In a dry friction clutch, disc springs push on one lining by way of this plate. The springs bear with 12.8 kN on a ring from 74 to 80 mm across. The lining behind it is 80 across and 40.4 inside and wants even pressure. The plate has to turn with the hub, while still sliding along it as the lining wears by 0.35. The hub is 40 across and has three lengthwise flutes, 9 in diameter, centred at radius 20.5, at 60°, 180° and 300°. On the springs' side, a thread relief 37.6 across reaches 1 under the plate. Half the clutch's slip torque, 160 N m, passes through this plate. There is no grease. Make 120 a year.

It is a flat ring, 80 across and 40.4 inside, with three round lugs that reach into the flutes. One laser cut in 15 mm C45 makes the whole outline, and both faces are then turned flat, to 12 thick: so stiff a plate doesn't settle on the lining, and rolled steel isn't flat enough for it.

The lugs are 8.4 across in flutes of 9, so they have 0.3 all round and slide freely. At 160 N m each carries about 160 / (3 × 0.018) = 3 kN. It bears on a flank some 3.2 high for 11 of its thickness, and 2.1 high for the 1 over the thread relief. That is 37.3 mm², so about 80 MPa, which C45 takes with ease. The springs press only near the rim, and the plate is 12 thick to spread that over the lining. Their load acts some 7.3 outside the lining's mean radius of 31, and even pressure would dish a plate of 4 by about 0.4 from bore to rim. The lining gives by only some 0.02 (3.4 MPa on 3 mm, at a modulus of about 500 MPa), so the rim would bear most of the load, and this face might slip at up to a quarter more than its 160 N m. At 12 the dishing falls to 0.4 / 3³ = 0.015; aluminium, a third as stiff, would leave 0.045. The rim then gets at most 0.015 / 3 × 500 = 2.5 MPa more than the bore, about a mean of 3.4. That isn't quite even, but the whole lining bears, and this face slips at only some 4% more than its 160 N m. The hub's designer is asked for a hub 8 longer to take the plate, with flutes, thread and relief carried along. The hub's key is dropped into a long seat in the shaft, beside the hub, and slid home. The longer hub would leave only 46 of that seat free for a key of 50, so the shaft's designer is asked to run the seat 8 further too. The encoder ring on the hub's end moves by the same 8. Its reader has to follow, so the belly pan's designer is asked to move the screw holes of the reader's post by as much.

The model, in FreeCAD:

```python
"""Clutch presser."""

import math
import FreeCAD as App
import Part
from FreeCAD import Vector

CLUTCH_D = 80
PRESSER_T = 12  # stiff enough to spread the springs' load from the rim over the lining; both faces are turned flat
FLUTE_D, FLUTE_R, FLUTES = 9, 20.5, (60, 180, 300)  # they turn the presser with the hub
BORE_R = 20.2


def polar(radius, angle):
    return Vector(radius * math.cos(math.radians(angle)), radius * math.sin(math.radians(angle)), 0)


# The flutes stand inwards from the bore; half is the angle from a flute's middle to its edge on the bore
flute_r = FLUTE_D / 2 - 0.3
half = math.degrees(math.acos((FLUTE_R**2 + BORE_R**2 - flute_r**2) / (2 * FLUTE_R * BORE_R)))

edges = []
for a in FLUTES:
    start, end = polar(BORE_R, a - half), polar(BORE_R, a + half)
    edges.append(Part.Arc(start, polar(FLUTE_R - flute_r, a), end).toShape())
    edges.append(Part.Arc(end, polar(BORE_R, a + 60), polar(BORE_R, a + 120 - half)).toShape())

bore = Part.Face(Part.Wire(edges)).extrude(Vector(0, 0, PRESSER_T))
presser = Part.makeCylinder(CLUTCH_D / 2, PRESSER_T).cut(bore)

result = presser
Part.show(result)
```
